The pump draws 200 L/min from a narrow chamber behind the bath's weir, and must not suck air when the level is low. Please design what prevents it. Datum: the chamber's floor and the inner face of its rear wall. The chamber is 81.5 mm wide from that wall to the weir. A stiffening rib on the weir, 40 mm wide, stands 25 mm into the chamber from 8.5 to 358.5 mm up; its near side is 78 mm from the outlet pipe's centre, to the right seen from the tank's front. The outlet pipe, 76.1 mm outside, comes through the rear wall with its centre 46 mm up and stands 3 mm proud inside. The lowest permitted oil level is 178 mm up. Oil falls into the chamber along its whole length. It must still reach the outlet freely, and the chamber must drain through it. The wall is 1.5 mm stainless, and the oil reaches 65 °C. 300 a year, one per tank.

Air gets in when a whirl forms straight above the outlet. A flat hood there breaks it and makes the oil come in from the sides.

It is a folded angle of 1.5 mm 304, laser cut, with one bend. The 20 mm leg points up and is welded to the rear wall, where the seam is easy to reach. The flat leg reaches 70 mm out, leaving 11.5 mm to the weir, and is 140 mm long, 32 mm past the pipe on each side.

Set with its top 106 mm over the floor, it clears the pipe by 20 mm and still has 72 mm of oil above it at the lowest level.

Both ends are open. They offer 2 x 81.5 x 104 mm, about 17,000 mm². The weir's rib, 8 mm past one end, takes 25 x 95.5 mm of that and leaves about 14,600 mm², so the oil enters at only 0.23 m/s.

CAD program (FreeCAD, mm):

```python
"""Vortex breaker. The upright leg is welded to the wall at y = 0; the flat leg's top is z = 0."""

import math

import FreeCAD as App
import Part
from FreeCAD import Vector

SHEET = 1.5
HOOD = (140, 70, 20)

length, flat, upright = HOOD
x = -length / 2


def bend(start, radius, end):
    """Quarter arc about the bend axis at y = 2 * SHEET, z = SHEET."""
    d = radius * math.sqrt(0.5)
    return Part.Arc(start, Vector(x, 2 * SHEET - d, SHEET - d), end).toShape()


# Bent sheet section: inside radius SHEET, outside radius 2 * SHEET
p1 = Vector(x, 0, upright)
p2 = Vector(x, 0, SHEET)
p3 = Vector(x, 2 * SHEET, -SHEET)
p4 = Vector(x, flat, -SHEET)
p5 = Vector(x, flat, 0)
p6 = Vector(x, 2 * SHEET, 0)
p7 = Vector(x, SHEET, SHEET)
p8 = Vector(x, SHEET, upright)

section = Part.Wire([
    Part.makeLine(p1, p2),
    bend(p2, 2 * SHEET, p3),
    Part.makeLine(p3, p4),
    Part.makeLine(p4, p5),
    Part.makeLine(p5, p6),
    bend(p6, SHEET, p7),
    Part.makeLine(p7, p8),
    Part.makeLine(p8, p1),
])

result = Part.Face(section).extrude(Vector(length, 0, 0))
Part.show(result)
```
